The flat doors of a small aircraft need side windows, eight a year. The opening in the 1.5 mm aluminium door skin has its corners, in mm along the door and up it, at (-245, 295), (225, 295), (410, 140), (440, 170), (212, 828) and (-245, 828), rounded to 12. The window lies against the back of the skin. Around it lies a 9 mm stiffening frame, whose cut-out is 7.5 mm larger than the opening on every side. The door is slammed by hand, stands in sun and rain, and feels 7.4 g in a hard landing.

A door window gets knocked by elbows and slammed, so I take polycarbonate, which bends where acrylic would crack. Two millimetres keep it at about 0.8 kg for some 700 x 700 mm.

It laps the opening by 6 mm all round, which leaves 1.5 mm to the stiffening frame. A lap of 7 mm would leave 0.5 mm, enough to drop the pane in and let the frame locate it while the glue sets, but too little for the sun. Polycarbonate grows by 0.07 mm per metre and kelvin, and aluminium by 0.023. When the door is 40 K warmer than on the day of gluing, each edge of the pane has moved 350 x 0.000047 x 40 = 0.66 mm against the skin, 0.16 mm more than that gap, and the pane would jam and bulge. The 1.5 mm need a cut-out that stays 7.5 mm larger than the opening. The frame's program draws it as PANE_LAP + 0.5, which would shrink with the lap, so I ask the frame's designer to make that PANE_LAP + 1.5. Spacers of 1.5 mm then centre the pane in the frame while the glue sets, and come out afterwards. The bond is some 2,440 mm long, or 14,600 mm². A hard landing pulls with 0.8 x 7.4 x 9.81 = 58 N, under 0.01 MPa, so the lap is set by sealing and handling and not by strength. What the glue must bear is the movement in the sun, which would tear a thin, hard glue line. It is largest at the corner at (440, 170), some 530 mm from the pane's middle: 530 x 0.000047 x 40 = 1.0 mm, which the 1.5 mm gap still takes. The glue has to be an elastic adhesive that suits polycarbonate, laid 2 mm thick between skin and pane, so that it shears by 1.0 / 2 = 50% at most. Glue and pane are then 4 mm deep, well within the 9 mm frame.

The pane is cut flat, without holes; screws would start cracks and leak. Its corners are rounded to 12 mm.

The model, in build123d, which holds neither the frame's cut-out nor the glue:

```python
"""Door pane."""

from build123d import *

SCREEN_T = 2
WINDOW = [(-245, 295), (225, 295), (410, 140), (440, 170), (212, 828), (-245, 828)]
PANE_LAP = 6  # leaves 1.5 to the frame's cut-out, since the pane outgrows the skin in the sun


def outline(points, r=0):
    """A flat face through the corners, anticlockwise, each rounded to r."""
    area = sum(a[0] * b[1] - a[1] * b[0] for a, b in zip(points, [*points[1:], points[0]]))
    with BuildSketch() as s:
        Polygon(*(points if area > 0 else points[::-1]), align=None)
        if r:
            fillet(s.vertices(), r)
    return s.sketch


def inset(corners, by):
    """The corners of a polygon with all its sides moved in."""
    points = [Vector(c) for c in corners]
    sense = 1 if sum(a.cross(b).Z for a, b in zip(points, [*points[1:], points[0]])) > 0 else -1
    lefts = [Vector(0, 0, sense).cross(b - a).normalized() for a, b in zip(points, [*points[1:], points[0]])]
    return [tuple(c + (a + b) * (by / (1 + a.dot(b))))[:2] for c, a, b in zip(points, [lefts[-1], *lefts], lefts)]


def window_shape(grow):
    return outline(inset(WINDOW, -grow), 12)


with BuildPart() as p:
    extrude(window_shape(PANE_LAP), amount=SCREEN_T)

result = p.part
```
